- Anchors the lower end of a robot's harness inside its pedestal. The waist above turns ±160°, and the twist must not reach the plugs below.
- Carries a split cable gland for eight lines: thread M63 x 1.5, 14 mm long, with a nut 8 mm thick and 75 mm across flats.
- The gland's axis is level, 140 mm above the steel floor plate.
- The floor plate has two M8 threads, 70 mm apart and centred under the gland, 34 mm behind the face on which the gland seats.
- A fitter may pull on the harness with 200 N along the gland's axis.
- Oil mist; 150 a year.

The gland needs an upright face and the floor offers two threads, so one bent strip does the job. I laser cut it from 4 mm S235 and bend it once; zinc keeps rust off. The gland's 14 mm thread has to pass the sheet and fill an 8 mm nut, which 4 mm allows with 2 mm over.

The nut measures 87 mm over its corners. A leg 110 mm wide and 195 mm high leaves about 12 mm round it at the sides and top. The hole is 63.6 mm, a free fit on the thread.

A pull of 200 N at 140 mm gives 28 N m at the bend. There 110 x 4² / 6 = 293 mm³, so the stress is 95 MPa, well inside S235, and no gusset is needed. The foot is 50 mm long, with two 9 mm holes for the M8 screws.

The model, in build123d:

```python
"""Harness bracket."""

import math
from build123d import *

def polar(r, angle, start=(0, 0)):
    return (start[0] + r * math.cos(math.radians(angle)), start[1] + r * math.sin(math.radians(angle)))


clear = {3: 3.4, 4: 4.5, 5: 5.5, 6: 6.6, 8: 9, 10: 11, 12: 13.5, 16: 17.5, 20: 22}
union_hole = 16.5
lanes = {"J4": 21, "valve": 6, "air": -5, "J5": -21}
bracket_foot = 50
bracket_h = 195
bracket_width = 110
bracket_t = 4
bracket_screws = [(34, 35), (34, -35)]
gland_z = 140
gland_thread = (63, 1.5)
clamp_screws = [(36, 0), (-36, 0)]
coupling_strip, coupling_screws, coupling_z, coupling_thread = (46, 74, 84), [(32, 28), (32, -28)], 54, (25, 1.5)  # a bent strip: foot, leg, width
wrist_strip = (34, 131, 34)
wrist_strip_screws = [(24, 9), (24, -9)]
fork_half = 85
hand_strip = (27, 46, 70)
hand_strip_bend = 45
hand_strip_screws = [(17, 25), (17, -25)]
hand_gland, hand_gland_thread, hand_union = (28, -15), (20, 1.5), (28, 15)


def on(z, places=((0, 0),), facing=1):
    """Places on the face at z; holes made there run against its facing."""
    return Locations(*[Location((x, y, z), (0 if facing > 0 else 180, 0, 0)) for x, y in places])


def bent_strip(size, bend, foot_holes, leg_holes):
    """A bracket with one bend, whose outer faces meet in the Y axis: its foot runs along +X, and its leg rises. Holes: diameter, places."""
    (foot, leg, width), inset = size, bracket_t / 2 * math.tan(math.radians(bend / 2))
    with BuildPart() as strip:
        with BuildSketch(Plane.XZ):
            with BuildLine():
                FilletPolyline((foot, bracket_t / 2), (inset, bracket_t / 2), polar(leg - inset, 180 - bend, (inset, bracket_t / 2)), radius=1.5 * bracket_t)
            trace(line_width=bracket_t)
        extrude(amount=width / 2, both=True)
        for d, places in foot_holes:
            with on(bracket_t, places):
                Hole(d / 2, bracket_t)
        for d, places in leg_holes:
            with Locations(leg_face(bend)), Locations(*places):
                Hole(d / 2, bracket_t)
    return strip.part


def leg_face(bend=90):
    """The outside of a bent strip's leg: X runs up it, and Z out of it."""
    return Rot(0, bend - 180, 0)


strips = {"Harness bracket": ((bracket_foot, bracket_h, bracket_width), 90, [(clear[8], bracket_screws)], [(gland_thread[0] + 0.6, [(gland_z, 0)])]),
          "Coupling bracket": (coupling_strip, 90, [(clear[5], coupling_screws)], [(coupling_thread[0] + 0.5, [(coupling_z, lanes[name]) for name in ("J4", "J5")])]),
          "Wrist bracket": (wrist_strip, 90, [(5, wrist_strip_screws)], [(5, [(fork_half + x, y) for x, y in clamp_screws])]),
          "Hand bracket": (hand_strip, hand_strip_bend, [(5, hand_strip_screws)], [(hand_gland_thread[0] + 0.5, [hand_gland]), (union_hole, [hand_union])])}

result = bent_strip(*strips['Harness bracket'])
```
